A robot's wrist reducer is driven by a belt pulley, and its input end is open. Close it and carry the pulley's shaft; 150 a year.

Heights are from the reducer's output face, along its axis. The flange face is at 54, 208 across, with 16 M8 screws on a 194 circle. A pilot of 179 rises from it to 61 and takes an O-ring of 1.5 cord at its foot. Spur gears turn inside radius 80.5, up to 76.

The shaft has a double-row bearing 20 x 42 x 16 with its lower face at 83, and below that a seal 25 x 32 x 4 against the grease. The bearing is put in from the pulley's side and must be held there. The pulley's hub, 24 across, stands on the bearing's inner ring at 99; its rim begins at 106, and the belt pulls with about 1 kN at 121. Grease must be let in from the pulley's side. The cover lies in a pocket 211 across.

Everything here is round about one axis: pilot, gear space, seal and bearing. The cover is therefore turned from a slug of C45, and then drilled in a jig. Steel holds a bearing's press fit well, and its threads last.

An 11 mm flange takes the 16 screws. Inside it a 179 mm bore centres the cover on the case, with a chamfer that traps the O-ring. Above this the room narrows to radius 83, which is 2.5 clear of the gears, and closes at 78 with a roof 8 mm thick.

A nose with a 7 mm wall carries seal and bearing. The bearing rests on a shoulder at 83, and a groove of 44.5 for a circlip keeps it down. The nose ends at 105, just under the pulley's rim. Belt pull acts 30 mm above the bearing's middle, so 1 kN makes 30 N m.

The roof has an M10 thread for a grease nipple.

CAD program (build123d, mm):

```python
"""Input cover."""

import math
from collections import namedtuple
from build123d import *

Cut = namedtuple("Cut", "place points d depth kind lead boss slope", defaults=(0, 0, 45))
PITCH = {3: 0.5, 4: 0.7, 5: 0.8, 6: 1, 8: 1.25, 10: 1.5, 12: 1.75, 16: 2, 20: 2.5}
CLEAR = {3: 3.4, 4: 4.5, 5: 5.5, 6: 6.6, 8: 9, 10: 11, 12: 13.5, 16: 17.5, 20: 22}
TAP_RUNOUT = 3  # pitches of drilled hole under a blind thread
STOCK = 4  # on machined faces of castings
SNUG = 0.012
PORT = 10
PORT_THREAD = 12
FLAT_CORNER = 10
CENTRE = ((0, 0),)
DOWN = (Align.CENTER, Align.CENTER, Align.MAX)
TO_FRONT = Rot(90, 0, 0)


def lift(z):
    return Pos(0, 0, z)


def polar(radius, angle):
    return radius * math.cos(math.radians(angle)), radius * math.sin(math.radians(angle))


def ring(circle, count):
    return tuple(polar(circle / 2, (k + 0.5) * 360 / count) for k in range(count))


def holes(place, points, thread, depth):
    """Clearance holes; the screw heads bear on the place."""
    return Cut(place, points, CLEAR[thread], depth, "hole")


def taps(place, points, thread, depth, through=False):
    return Cut(place, points, thread, depth, "through tap" if through else "tap")


def facing(place, d, height=STOCK + 1, points=CENTRE, boss=0):
    """Takes off all that stands above the place."""
    return Cut(place * lift(height), points, d, height, "face", 0, boss)


def places(cut, frame=Location()):
    return [frame * cut.place * Pos(*p) for p in cut.points]


def machine(*cuts):
    """Takes the cuts out of the part that is being built."""
    for cut in cuts:
        with BuildSketch(*(Plane(p) for p in places(cut))) as outline:
            if isinstance(cut.d, tuple):
                RectangleRounded(*cut.d, FLAT_CORNER)
            else:
                Circle(cut.d / 2)
            if cut.boss:
                Circle(cut.boss / 2, mode=Mode.SUBTRACT)
        extrude(outline.sketch, -cut.depth, mode=Mode.SUBTRACT)
        with Locations(*places(cut)):
            if cut.kind == "tap":
                Cylinder(round(cut.d - PITCH[cut.d], 1) / 2, cut.depth + TAP_RUNOUT * PITCH[cut.d], align=DOWN, mode=Mode.SUBTRACT)
            if cut.kind == "port":
                Cylinder(PORT / 2, PORT_THREAD, align=DOWN, mode=Mode.SUBTRACT)
            if cut.lead:
                Cone(cut.d / 2, cut.d / 2 + cut.lead, cut.lead / math.tan(math.radians(cut.slope)), align=DOWN, mode=Mode.SUBTRACT)


Reducer = namedtuple("Reducer", "od pilot case flange circle count screw carrier length bore out_circle group out_screw crank gear gears kg way", defaults=(None,))
BEND = Reducer(208, 179, (6, 61), (36, 54), 194, 16, 8, 154, 65, 20, 96, (4, 26), 12, 44, 36.5, (67, 76), 13, (58, 180))
HAND_CORD = 1.5
CORNER_LEAD = 1.4
SEAL_LEAD = 0.6


def case_holes(r):
    return ring(r.circle, r.count)


INPUT_BEARING = (20, 42, 16)
INPUT_AT = 83
INPUT_FLANGE = 11
INPUT_SEAL, CIRCLIP, CIRCLIP_AT = (25, 32, 4), (44.5, 1.75, 1.85), INPUT_AT + INPUT_BEARING[2]  # DIN 472: groove, thickness, the groove's width
CIRCLIP_GROOVE = facing(lift(CIRCLIP_AT), CIRCLIP[0], CIRCLIP[2])
GEAR_ROOF = 78
INPUT_TOP = 86
INPUT_NIPPLE = taps(lift(INPUT_TOP), ((62, 0),), 10, INPUT_TOP - GEAR_ROOF, True)  # under the belt's cover
INPUT_HOLES = holes(lift(BEND.flange[1] + INPUT_FLANGE), case_holes(BEND), 8, INPUT_FLANGE)


def outline(points, plane=Plane.XY):
    """A polygon; a third number rounds its corner."""
    flat = [p[:2] for p in points]
    area = sum(a[0] * b[1] - a[1] * b[0] for a, b in zip(flat, flat[1:] + flat[:1]))
    with BuildSketch(plane) as sketch:
        Polygon(*flat[::1 if area > 0 else -1], align=None)
        for x, y, radius in (p for p in points if len(p) > 2):
            fillet(sketch.vertices().sort_by_distance((x, y, 0))[0], radius)
    return sketch.sketch


def turned(profile, place=Location(), mode=Mode.ADD):
    """Revolves (radius, height) about the z of the place."""
    revolve(outline(profile, Plane(place * TO_FRONT)), Axis.Z.located(place), mode=mode)


def round_piece(profile, *cuts):
    """profile: the outside from the bottom up, and the bore from the bottom up."""
    outside, inside = profile
    with BuildPart() as part:
        turned((*outside, *inside[::-1]))
        machine(*cuts)
    return part.part


def gear_reach(r):
    return r.crank + r.gear + 2.5


def gear_room(r):
    """The bore that centres a wrist reducer's case and clears its spur gears."""
    z, seat, lead = r.flange[1], r.pilot / 2, CORNER_LEAD * HAND_CORD
    return (seat + lead, z), (seat, z + lead), (seat, r.case[1] + 1), (gear_reach(r), r.case[1] + 1), (gear_reach(r), GEAR_ROOF)


def input_cover_profile():
    z, top, seat, seal, cup = BEND.flange[1], CIRCLIP_AT + 6, (INPUT_BEARING[1] - SNUG) / 2, INPUT_SEAL[1] / 2, gear_reach(BEND) + 5
    return (((BEND.od / 2, z), (BEND.od / 2, z + INPUT_FLANGE), (cup, z + INPUT_FLANGE), (cup, INPUT_TOP), (seat + 7, INPUT_TOP), (seat + 7, top)),
            (*gear_room(BEND), (seal + SEAL_LEAD, GEAR_ROOF), (seal, GEAR_ROOF + 1), (seal, INPUT_AT), (seat, INPUT_AT), (seat, top - 0.5), (seat + 0.5, top)))


result = round_piece(input_cover_profile(), INPUT_HOLES, CIRCLIP_GROOVE, INPUT_NIPPLE)
```
